The jaws of a wristed stapler hang on this piece; 1,000 a year. Datum: wrist centre, x to the tip, y along the pitch axis, in mm.

- A cross member, 9.7 long and 3 high, takes a 1.5 pin in each end on y. Pitch stops at ±27°, on tapered noses at the member's ends.
- Four 0.5 cables arrive from behind at y ±4.2, z ±2.9, bent up to 60°, and end here in crimped balls. Each pulls up to 150 N.
- Two 2.7 journals turn at z ±4.05. Their 3.4 collars bear at x = 7.6; their universal joints swing behind x = 5.2.
- Pulleys, 4.2 × 1.2, on 1.5 pins: x = 9, (y, z) = (2.75, 2.5) and (−2.75, −2.5). A 0.5 grip cable comes to each from behind, at up to 100 N, and goes on to the upper jaw.
- A sleeve of 11.9 bore, fixed on for good, starts at x = 6. The lower jaw butts at x = 10.9.

It passes a 13.2 bore. Tip load: 5 N at x = 81.5. Steam.

The sleeve and the pins are welded on, so the material is 316, as bright-drawn bar for its higher proof stress. I turn it to 12.5 mm, with an 11.8 mm spigot for the sleeve, and mill the rest.

Two ears of 1.6 mm radius stand outside y = ±4.9 mm and straddle the member. Ahead of them a notch takes the member's noses, and its walls are the pitch stops.

The tip load gives 5 × 81.5 = 0.41 N m, or 70 N in each of two cables on their 2.9 mm lever when the wrist is straight. Each cable enters a 0.6 mm hole by a polished trumpet of 1.2 mm radius, so its centre line bends on 1.45 mm, 2.9 cable diameters. Its ball lies in a 1.6 mm pocket at x = 3.6, which the sleeve leaves open for assembly.

A bend on four cable diameters doesn't fit. Trumpets of 1.75 mm radius on 1 mm holes would break into the joints' room after about 41° and through the outside after about 51°, so at the full 60° a cable would turn its last 19° over a sharp edge, which would fray it. With 0.6 mm holes and 1.2 mm radius, the wall at 60° is 0.3 + 1.2 × (1 − cos 60°) = 0.9 mm from the hole's centre; the joints' room begins at 0.93 mm, and the outside at 1.15 mm. The member's notch begins at 0.8 mm, but only pitch bends a cable that way, and at 27° the wall is 0.43 mm out. The lugs' rear faces stand at x = 0.4, where the trumpets end. The tighter bend shortens the cable's life; that life must be tried at 150 N.

A wall from x = 5.2 to 7.6 mm carries both journals in 2.8 mm holes. The room behind it lets the joints swing, and the lugs are short enough to need no countersinks for them. Two cheeks ahead hold the pulley pins and meet the lower jaw.

The part in CadQuery (millimetres):

```python
"""Jaw base. Two ears on the pitch axis, a lug with a trumpet mouth for each wrist cable, and the wall in which both shafts turn.
Bright-drawn 316 bar (EN 10088-3, 2H: 380 MPa proof stress)."""

from math import cos, radians, sin
import cadquery as cq

INNER_MODULE = 0.3
INNER_TEETH = 42
PINION_TEETH = 15
SHAFT_D = 12.5
DRIVE_OFFSET = INNER_MODULE * (INNER_TEETH - PINION_TEETH) / 2
DRIVE_HOLE = 2.8
LUG_WAY = (4.2, 2.9)
CABLE_HOLE = 0.6
FLARE_R = 1.2  # at 60 degrees the trumpet's wall still clears the joints' room
FLARE_ANGLE = 64
LUG_THROAT = 1.45
PITCH_PIN = 1.5
EAR_Y = 4.9
EAR_R = 1.6
LUG_X, LUG_Y, LUG_Z, CHEEK_Y = 0.4, 3, 2.1, 3.4  # the lugs' rear faces cut the trumpets off just past 60 degrees
STOP_NOTCH_X = (1.6, 3.2)
STOP_NOTCH_Z = 1.6
SWING_ROOM = (1.45, 4.4, 2.2)  # where a coupling swings between the lugs: y, z, radius
BASE_WALL = (5.2, 7.6)
CHEEK_END = 10.9
SLEEVE_X = (6, 25.2)
CORE_D = 11.8
SLEEVE_GAP = 0.15
PULLEY_AT = (9, 2.75, 2.5)
PULLEY_W = 1.2


def rounded_pocket(floor, depth, width, height, r, z=0):
    """A pocket with rounded corners, from its floor toward -x."""
    return (
        cq.Workplane("YZ", origin=(floor, 0, z))
        .sketch().rect(width, height).vertices().fillet(r).finalize()
        .extrude(-depth)
    )


def rod(d, start, end):
    """A cylinder from one point to another."""
    way = cq.Vector(*end) - cq.Vector(*start)
    return cq.Solid.makeCylinder(d / 2, way.Length, cq.Vector(*start), way)


QUADRANTS = [(1, 1), (-1, -1), (-1, 1), (1, -1)]  # (y, z): two diagonal pairs


def flare_point(angle):
    """(radius, height over the throat) of a trumpet's wall, where it has turned by that angle."""
    return CABLE_HOLE / 2 + FLARE_R * (1 - cos(radians(angle))), FLARE_R * sin(radians(angle))


def flare(throat, behind):
    """A cable hole that runs that far behind its throat, and opens toward -x in a trumpet."""
    r, rim = flare_point(FLARE_ANGLE)
    mid_r, mid = flare_point(FLARE_ANGLE / 2)
    return (
        cq.Workplane("XZ", origin=throat)
        .moveTo(behind, 0)
        .lineTo(behind, CABLE_HOLE / 2)
        .lineTo(0, CABLE_HOLE / 2)
        .threePointArc((-mid, mid_r), (-rim, r))
        .lineTo(-rim - 2, r)
        .lineTo(-rim - 2, 0)
        .close()
        .revolve(360, (0, 0, 0), (1, 0, 0))
    )


# (x, radius)
JAW_BASE_PROFILE = [(-EAR_R, 0), (-EAR_R, SHAFT_D / 2), (SLEEVE_X[0] - SLEEVE_GAP, SHAFT_D / 2), (SLEEVE_X[0] - SLEEVE_GAP, CORE_D / 2), (CHEEK_END, CORE_D / 2), (CHEEK_END, 0)]
CRIMP_POCKET_X, PULLEY_WAY, PULLEY_WAY_R, PULLEY_WAY_Z = 3.6, PULLEY_W + 0.1, 8, 0.8
LUG_THROATS = [(LUG_THROAT, y * LUG_WAY[0], z * LUG_WAY[1]) for y, z in QUADRANTS]

base = cq.Workplane("XZ").polyline(JAW_BASE_PROFILE).close().revolve(360, (0, 0, 0), (1, 0, 0))

# the ears' round noses, with flanks that run tangentially to the lugs' faces
ear_root = EAR_R * 0.8 + (LUG_X + EAR_R * 0.6) * 0.75
around_ears = (
    cq.Workplane("XZ")
    .moveTo(-3, -7)
    .lineTo(LUG_X, -7)
    .lineTo(LUG_X, -ear_root)
    .lineTo(-EAR_R * 0.6, -EAR_R * 0.8)
    .threePointArc((-EAR_R, 0), (-EAR_R * 0.6, EAR_R * 0.8))
    .lineTo(LUG_X, ear_root)
    .lineTo(LUG_X, 7)
    .lineTo(-3, 7)
    .close()
    .extrude(7, both=True)
)
base = base.cut(around_ears)

# between the ears, and between the cheeks
base = base.cut(cq.Workplane(origin=(-3, 0, 0)).box(LUG_X + 3, 2 * EAR_Y, 14, centered=(False, True, True)))
base = base.cut(cq.Workplane(origin=(BASE_WALL[1], 0, 0)).box(20 - BASE_WALL[1], 2 * CHEEK_Y, 14, centered=(False, True, True)))

# between the lugs
y, z, r = SWING_ROOM
swing_room = cq.Workplane("YZ", origin=(BASE_WALL[0], 0, 0)).rect(2 * LUG_Y, 14).extrude(-8)
for side in (-1, 1):
    swing_room = swing_room.union(rounded_pocket(BASE_WALL[0], 8, 2 * (y + r), 6, r, side * (z - r + 3)))
base = base.cut(swing_room)

for floor, z in zip(STOP_NOTCH_X, (LUG_Z, STOP_NOTCH_Z)):  # room for the member, and the notch whose walls are the pitch stops
    base = base.cut(rounded_pocket(floor, 5, 2 * EAR_Y, 2 * z, 0.5))

cuts = [rod(PITCH_PIN + 0.05, (0, -7, 0), (0, 7, 0))]
for side in (-1, 1):
    cuts.append(rod(DRIVE_HOLE, (0, 0, side * DRIVE_OFFSET), (10, 0, side * DRIVE_OFFSET)))
    cuts.append(rod(2 * PULLEY_WAY_R, *[(BASE_WALL[1], side * y, side * (PULLEY_WAY_Z + PULLEY_WAY_R)) for y in (CHEEK_Y - PULLEY_WAY, CHEEK_Y)]))  # way of a grip cable
    cuts.append(rod(PITCH_PIN + 0.05, (PULLEY_AT[0], side * 3, side * PULLEY_AT[2]), (PULLEY_AT[0], side * 7, side * PULLEY_AT[2])))
cuts += [rod(1.6, (CRIMP_POCKET_X, y / 2, z), (CRIMP_POCKET_X, 2 * y, z)) for _, y, z in LUG_THROATS]  # each cable's ball lies in a pocket that the sleeve leaves open
for cut in cuts:
    base = base.cut(cq.Workplane(obj=cut))
for throat in LUG_THROATS:
    base = base.cut(flare(throat, CRIMP_POCKET_X - LUG_THROAT))

result = base
```
